Between samples, seven needles purge into a trough at the back of a fraction collector. Design that trough.

x is measured from the collector's middle, y from its front, z from the bench.

- Needles: tips at z 180, y 330. They cross sideways while dripping, and their flanks reach x ±117.5.
- Purge: seven channels, 50 ml/min each at the peak of the stroke. The liquid may be dilute acid.
- Carried by a sheet wall: front face at y 352, top face at z 172 running backward, with M4 nuts at x ±40, y 363.
- Tube racks in front: rear edge at y 330, screw heads up to z 162.2. The last row's tubes reach y 317 and z 172.5.
- The drain tail has an M10 × 1 thread, a 13 mm hexagon and a 6 mm bore. It hangs down 20 mm between racks and wall.
- Side room: x ±134.
- 200 needed a year.

Acid rules out bare metal, and 200 a year doesn't pay for a mould, so the trough is milled from polypropylene strip.

It is 252 mm long. The basin, 246 × 25 mm, ends at x ±123 and so passes the outermost needle by 5.5 mm. The rim is at z 177, 3 mm under the tips, which limits splashing. The front at y 321 stays 4 mm behind the last tubes, and the underside at z 164 clears the rack's screws.

The rear is rebated from below to a 5 mm flange that lies on the wall's top and takes two M4 screws. Spring washers under them keep their grip as the PP creeps.

The basin is 8 mm deep over a 5 mm floor, which gives the outlet five turns of thread. The outlet is at y 341, midway between racks and wall, where the hexagon clears both. With the brimful basin's 8 mm of head, a 6 mm bore passes roughly 400 ml/min against a 350 ml/min peak. The floor is flat, so a film stays behind.

The model, in build123d:

```python
"""Waste trough."""

from build123d import *

UP = (0, 0, 1)
DOWN = (0, 0, -1)
RIGHT = (1, 0, 0)
BACK = (0, 1, 0)
SIDES = (-1, 1)
CLEAR = {3: 3.4, 4: 4.5, 5: 5.5, 6: 6.6}
SPLASH_Y = 352
SPLASH_TOP = 172
TROUGH_X, TROUGH_Y, TROUGH_Z, TROUGH_WALL, TROUGH_FLOOR = (-126, 126), (321, 369), (164, 177), 3, 5  # under the needles at home, behind both racks
TROUGH_SCREWS, WASTE_AT, WASTE_M = [(s * 40, 363) for s in SIDES], (2, 341), 10


def at(point, way=UP, x=None):
    """A place whose z points along way."""
    return Location(Plane(point, x_dir=x or (BACK if abs(Vector(way).X) > 0.9 else RIGHT), z_dir=way))


def block(x0, x1, y0, y1, z0, z1, mode=Mode.ADD):
    with Locations(((x0 + x1) / 2, (y0 + y1) / 2, (z0 + z1) / 2)):
        Box(abs(x1 - x0), abs(y1 - y0), abs(z1 - z0), mode=mode)


def stub(d, length, points=((0, 0, 0),), way=UP, mode=Mode.ADD):
    """Cylinders that start at the points and run along way."""
    with Locations(*[at(p, way) for p in points]):
        Cylinder(d / 2, length, align=(Align.CENTER, Align.CENTER, Align.MIN), mode=mode)


def drill(d, depth, points=((0, 0, 0),), way=UP):
    stub(d, depth, points, way, Mode.SUBTRACT)


def panel(plane, size, points=((0, 0),), r=0.0):
    """Rectangles about the points, with corners of radius r."""
    with BuildSketch(plane) as sketch:
        with Locations(*points):
            if 2 * r == min(size):
                SlotOverall(max(size), min(size), rotation=90 * (size[1] > size[0]))
            elif r:
                RectangleRounded(*size, r)
            else:
                Rectangle(*size)
    return sketch.sketch


def on(z, points):
    return [(x, y, z) for x, y in points]


def trough_basin():
    (x0, x1), front = TROUGH_X, TROUGH_Y[0]
    return panel(Plane.XY.offset(TROUGH_Z[1]), (x1 - x0 - 2 * TROUGH_WALL, SPLASH_Y - front - 2 * TROUGH_WALL), [((x0 + x1) / 2, (front + SPLASH_Y) / 2)], 6)


low, top = TROUGH_Z
with BuildPart() as trough:
    block(*TROUGH_X, *TROUGH_Y, low, top)
    block(*TROUGH_X, SPLASH_Y, TROUGH_Y[1], low, SPLASH_TOP, Mode.SUBTRACT)
    extrude(trough_basin(), top - low - TROUGH_FLOOR, DOWN, mode=Mode.SUBTRACT)
    drill(WASTE_M, TROUGH_FLOOR, on(low, [WASTE_AT]))  # M10 x 1
    drill(CLEAR[4], top - SPLASH_TOP, on(top, TROUGH_SCREWS), DOWN)

result = trough.part
```
